Between the springs and the second friction washer of a small slip clutch sits a plate that must turn with the shaft yet slide along it. The clutch lets a pilot overpower an autopilot servo.

The shaft is 12 mm in diameter with two flats 10 mm apart. The sintered bronze washer on one side is 32 mm outside and 18 mm inside. On the other side, disc springs of 25 mm outside diameter press with 515 N, the first one standing on its outer edge. Up to 3.5 mm of shaft length is free for the plate.

It carries half the clutch torque, at most 0.70 N m, in either direction. The clutch runs oiled and slips only now and then, but the torque must stay steady as the washers wear. We need 300 a year.

Steady friction wants a flat, smooth face that slides freely, so this is a plain disc of 42CrMo4, cut by laser and ground on both faces.

It is 31.5 mm across and covers nearly the whole washer. The springs press on a 25 mm circle, almost exactly over the middle of the washer's face, so the plate hardly bends; 2.8 mm of thickness is enough to spread 515 N.

The hole is milled to the shaft's flats, 10.06 by 12.06 mm with 1.5 mm corners. Its 0.06 mm of play lets the plate follow the washer's wear without rocking much when the torque reverses. The flats take 0.70 N m with ease, so it needs no key or pin.

CAD program (FreeCAD, mm):

```python
"""Pressure plate."""

import FreeCAD as App
import Part
from FreeCAD import Vector

DISC_D = 31.5
LAY_D = 12
LAY_FLATS = 10
PRESSURE_T, PRESSURE_PLAY, PRESSURE_CORNER_R = 2.8, 0.06, 1.5

plate = Part.makeCylinder(DISC_D / 2, PRESSURE_T)

width = LAY_FLATS + PRESSURE_PLAY
depth = LAY_D + PRESSURE_PLAY
opening = Part.makeBox(width, depth, PRESSURE_T, Vector(-width / 2, -depth / 2, 0))
corners = [e for e in opening.Edges if e.BoundBox.ZLength > PRESSURE_T / 2]
opening = opening.makeFillet(PRESSURE_CORNER_R, corners)

result = plate.cut(opening)
Part.show(result)
```
